Inside a serving stand, a round tray 223 mm across slides in on a shelf until it is centred under a dispenser, and this piece guides it, stops it and walls its compartment in. With the dispenser's axis as datum and the tray's path as centre line, two upright panels, 1.5 mm thick, run outward at 30 degrees to either side, starting at radius 226 mm; the shelf's face is 217 mm below the counter ribs, which are 1.5 mm thick, cross the compartment's outline at four places clear of the panels, and need support round the axis with about 40 N in all. The tub on the tray is 216 mm wide at its lip, the place is dry, and a single piece is wanted.

Guide, stop, wall and prop can all be one U-shaped strip. Card of 1 mm rolls and folds easily, and standing on edge it carries the 40 N. That load comes down only where the ribs cross it: shared evenly by four crossings, it is 10 N on 1 x 1.5 mm each, or about 7 N/mm². The edge of card bears roughly 10 N/mm², so it holds, but with little to spare, and may dent slightly there. The shop cuts it by laser, rolls the middle and folds the ends over score lines.

The bend is a half circle of 112 mm inside radius. It leaves the tray 0.5 mm all round and the tub's lip 4 mm, and its closed end stops the tray on the axis.

The straight legs run 192.5 mm from the axis, to where they meet the panels. There a 25 mm flap folds outward by 30 degrees and lies flat on each panel for glue.

The height is the full 217 mm, so the upper edge touches the ribs.

The model, in FreeCAD:

```python
"""Tub screen. Walls the tray's compartment in from panel to panel, props the ribs round the dispenser's axis, and guides and stops the tray."""

from math import cos, radians, sin, tan
import FreeCAD as App
import Part
from FreeCAD import Vector

STOUT = 2
BOARD = 1.5
LIGHT = 1
COUNTER_H = 720
UNDER_Z = COUNTER_H - STOUT
RIB_H = 55
DOOR_Z = 68
DOOR_PITCH = 190
DOOR_GAP = 2
DOOR_LEVELS = [DOOR_Z + k * DOOR_PITCH for k in range(3)]
SIDE_ANGLE = 60
SHELF_LEVELS = [z - DOOR_GAP - BOARD for z in DOOR_LEVELS[1:]]
SCREEN_R = 112
SCREEN_FLAP = 25
PLATFORM_TOP = SHELF_LEVELS[1] + BOARD
SCREEN_TOP = UNDER_Z - RIB_H
SCREEN_H = SCREEN_TOP - PLATFORM_TOP
SCREEN_L = SCREEN_R / tan(radians(SIDE_ANGLE / 2)) - BOARD / 2 / sin(radians(SIDE_ANGLE / 2))


def polar(r, angle, z=0):
    return Vector(r * cos(radians(angle)), r * sin(radians(angle)), z)


def angle_section(leg_a, leg_b, thickness, fold):
    """A folded strip's section: the heel at the origin, leg a along x; the inside radius is one thickness."""
    way, normal = polar(1, 180 - fold), polar(1, 90 - fold)
    setback = 2 * thickness * tan(radians(fold / 2))
    centre = Vector(setback, 2 * thickness, 0)
    to_heel = polar(1, 90 - fold / 2) * -1
    inner_a = Vector(setback, thickness, 0)
    inner_b = way * setback + normal * thickness
    outer_a = Vector(setback, 0, 0)
    outer_b = way * setback
    inner_bend = Part.Arc(inner_a, centre + to_heel * thickness, inner_b).toShape()
    outer_bend = Part.Arc(outer_b, centre + to_heel * (2 * thickness), outer_a).toShape()
    side_a = Part.makePolygon([outer_a, Vector(leg_a, 0, 0), Vector(leg_a, thickness, 0), inner_a])
    side_b = Part.makePolygon([inner_b, way * leg_b + normal * thickness, way * leg_b, outer_b])
    return Part.Face(Part.Wire(side_a.Edges + [inner_bend] + side_b.Edges + [outer_bend]))


side = angle_section(SCREEN_L, SCREEN_FLAP, LIGHT, SIDE_ANGLE / 2).extrude(Vector(0, 0, SCREEN_H))
other_side = side.mirror(Vector(0, 0, 0), Vector(0, 1, 0))
half_turn = App.Rotation(Vector(0, 0, 1), 180)
side.Placement = App.Placement(Vector(SCREEN_L, -SCREEN_R, 0), half_turn)
other_side.Placement = App.Placement(Vector(SCREEN_L, SCREEN_R, 0), half_turn)

profile = Part.Face(Part.makePolygon([
    Vector(0, SCREEN_R, 0),
    Vector(0, SCREEN_R + LIGHT, 0),
    Vector(0, SCREEN_R + LIGHT, SCREEN_H),
    Vector(0, SCREEN_R, SCREEN_H),
    Vector(0, SCREEN_R, 0),
]))
bow = profile.revolve(Vector(0, 0, 0), Vector(0, 0, 1), 180)

result = bow.multiFuse([side, other_side]).removeSplitter()
Part.show(result)
```
